A field vehicle's main frame has two long sills that must be tied together from below.

- Datum: centre plane x = 0, floor z = 0. The sills are 60 mm wide, centred at x = ±270, with undersides at z = 300.
- Four ties a frame, 20 a year, welded in.
- A drive plate sits at mid-span on the two middle ties, at z = 300. It brings a fore-and-aft thrust of 8 kN, shared by both.
- Under each sill runs a keel flange, 50 mm wide, with its top at z = 253. The middle ties pass above it. A 5 mm web joins it to the sill, with a notch 64 mm wide and 42 mm deep, open at the top, for each middle tie.
- No tie may stand out beyond the sills' outer faces. A lashing lug is welded flat over each end of the front tie and closes it.
- Mud and rain; painted together with the frame.

The thrust is horizontal, so the tie needs its width lying flat. I take 60 × 40 × 3 box tube in S355 with the 60 mm side level. Each middle tube carries 4 kN at the centre of a 540 mm span: 4000 × 540/4 = 540 N m. Over a section modulus of 8600 mm³ that is 63 MPa.

Height is the tight dimension, with 47 mm between sill and keel flange. A 40 mm tube leaves 7 mm below it, and 2 mm to the bottom of the web's notch. The closed section also resists twist when one sill is loaded more than the other.

The length is 600 mm, so the square-sawn ends finish flush with the sills' outer faces and the full sill width is there to weld to. There are no holes. One saw stop makes all four.

A plate closes each end. The lugs shut only the front tie; without plates, mud and water would get into the other three at six ends, where the paint doesn't reach. Each plate is 3 mm thick and 53 × 33 mm with its corners broken. Its outer face lies 3 mm inside the tube's end, and it is welded all round within that depth, so nothing stands out past the sills. The front tie has plates too, which keeps all four alike, and its lugs still lie flat on the ends.

The part in FreeCAD (millimetres):

```python
"""Cross tube, drawn about its own middle: z runs along it, across the vehicle; x runs fore and aft, and y up."""

import FreeCAD as App
import Part
from FreeCAD import Vector

CROSS = (60, 40, 3, 5)
CROSS_L = 600
END_PLATE_T, END_PLATE_IN = 3, 3  # thickness, and depth of its outer face inside the tube's end


def rounded_bar(width, height, radius, low, high):
    """A solid bar along z, from low to high, with its four long edges rounded."""
    bar = Part.makeBox(width, height, high - low, Vector(-width / 2, -height / 2, low))
    middle = (low + high) / 2
    long_edges = [e for e in bar.Edges if abs(e.CenterOfMass.z - middle) < 0.001]
    return bar.makeFillet(radius, long_edges)


width, height, wall, radius = CROSS
plate_outer = CROSS_L / 2 - END_PLATE_IN
plate_inner = plate_outer - END_PLATE_T
past_end = CROSS_L / 2 + 1

tube = rounded_bar(width, height, radius, -CROSS_L / 2, CROSS_L / 2)
# the plates are cut 53 x 33, and drawn with the weld that fills the gap round them
for low, high in (
    (-past_end, -plate_outer),
    (-plate_inner, plate_inner),
    (plate_outer, past_end),
):
    tube = tube.cut(rounded_bar(width - 2 * wall, height - 2 * wall, radius - wall, low, high))

result = tube
Part.show(result)
```
